Two of these side arms hold the front idler of each rubber track on a log lifter and slide with it when the track is tensioned. From the idler's axis, the arms join a box section 40 mm high that runs from 104 to 282 mm behind and is centred 29 above. Each arm's inner face lies against the box's side. An M12 screw fixes the idler's spindle to the arm. The assembly slides back by up to 37 through two fixed guides, whose front faces are 141 and 262 behind; their slots are 10.5 wide beside the box and open from 11 below the axis to 44.5 above. A track roller of 108 diameter has its axis 200 behind and 42 below. A bump pushes the idler up with 12 kN, shared by two arms. A year's need is 400, working in mud.

Bending is worst where the box begins, 104 mm behind the idler: 6 kN × 104 mm = 624 Nm in each arm. An arm 30 mm deep and 10 thick would see 416 MPa there, above S355's yield. So I keep the arm deep as far as the box. It is 53.5 mm deep at the box's end, which gives 131 MPa, and comes down to 30 over the next 43 mm, where the box shares the load.

The taper has to pass the front guide. With the arm slid back 37 mm, its lower edge stays 1.5 mm above the slot's bottom. The 30 mm tail runs 2 mm over the roller.

The 10 mm thickness leaves 0.5 mm of play in the slot. The top edge is straight, 44 mm above the axis, so it slides in both guides. The profile is laser cut, with rounded corners on the lower edge and a 13.5 mm hole for the spindle's screw, then welded to the box.

The part in build123d (millimetres):

```python
"""Tensioner blade, the idler's side arm, in side view.

x runs to the rear from the drive sprocket's axle, y up from the ground, z through the thickness.
The idler's axis, from which the brief measures, is at x = -1041.8, y = 118.
"""

import math
from build123d import *

THICK = 10
CLEAR = {5: 5.5, 6: 6.6, 8: 9, 10: 11, 12: 13.5, 14: 14.5, 20: 21}
TRACK_PITCH = 60
TRACK_LINKS = 47
CORD_Z = 18
TRACK_H = 22
TEETH = 14
SPROCKET_PITCH_R = TEETH * TRACK_PITCH / (2 * math.pi)
IDLER_R = 96
IDLER_PITCH_R = IDLER_R + TRACK_H - CORD_Z
WRAP = TRACK_LINKS * TRACK_PITCH - math.pi * (SPROCKET_PITCH_R + IDLER_PITCH_R)
WHEELBASE = WRAP / 2 - 2 * (SPROCKET_PITCH_R - IDLER_PITCH_R) ** 2 / WRAP
IDLER = (-WHEELBASE, TRACK_H + IDLER_R)
TENSION_Z = 147
BLADE_H = 30
SLIDER_X = (-938, -760)
BLADE_TAPER = [(-950, 102), (-895, TENSION_Z - BLADE_H / 2)]
BLOCK_X = SLIDER_X[1]


def rounded(corners, closed=True):
    """Lines and arcs through corners (x, y, z) or (x, y, z, radius)."""
    points, ends, edges = [Vector(*c[:3]) for c in corners], [], []
    for k, (c, p) in enumerate(zip(corners, points)):
        if len(c) < 4 or not closed and k in (0, len(points) - 1):
            ends.append((p, None, p))
            continue
        u, v = (points[k - 1] - p).normalized(), (points[(k + 1) % len(points)] - p).normalized()
        half = math.radians(u.get_angle(v)) / 2
        ends.append((p + u * c[3] / math.tan(half), p + (u + v).normalized() * c[3] * (1 / math.sin(half) - 1), p + v * c[3] / math.tan(half)))
    for k, (a, middle, b) in enumerate(ends):
        if middle is not None:
            edges.append(Edge.make_three_point_arc(a, middle, b))
        if (closed or k < len(ends) - 1) and (ends[(k + 1) % len(ends)][0] - b).length > 1e-6:
            edges.append(Edge.make_line(b, ends[(k + 1) % len(ends)][0]))
    return Wire(edges)


def outline(corners, plane=Plane.XY):
    """A face through corners (x, y) or (x, y, radius), looking along the plane's normal."""
    area = sum(a[0] * b[1] - a[1] * b[0] for a, b in zip(corners, corners[1:] + corners[:1]))
    return plane * Face(rounded([(c[0], c[1], 0, *c[2:]) for c in corners[:: 1 if area > 0 else -1]]))


def holes(points, d, plane=Plane.XY, depth=None):
    with Locations(*[plane.location * Pos(*p) for p in points]):
        Hole(d / 2, depth)


(x, z), low, top = IDLER, TENSION_Z - BLADE_H / 2, TENSION_Z + BLADE_H / 2
with BuildPart() as part:
    extrude(outline([(x - 26, z - 26, 24), *[(*corner, 30) for corner in BLADE_TAPER], (BLOCK_X, low), (BLOCK_X, top), (x - 26, top, 12)]), THICK)
    holes([IDLER], CLEAR[12])

result = part.part
```
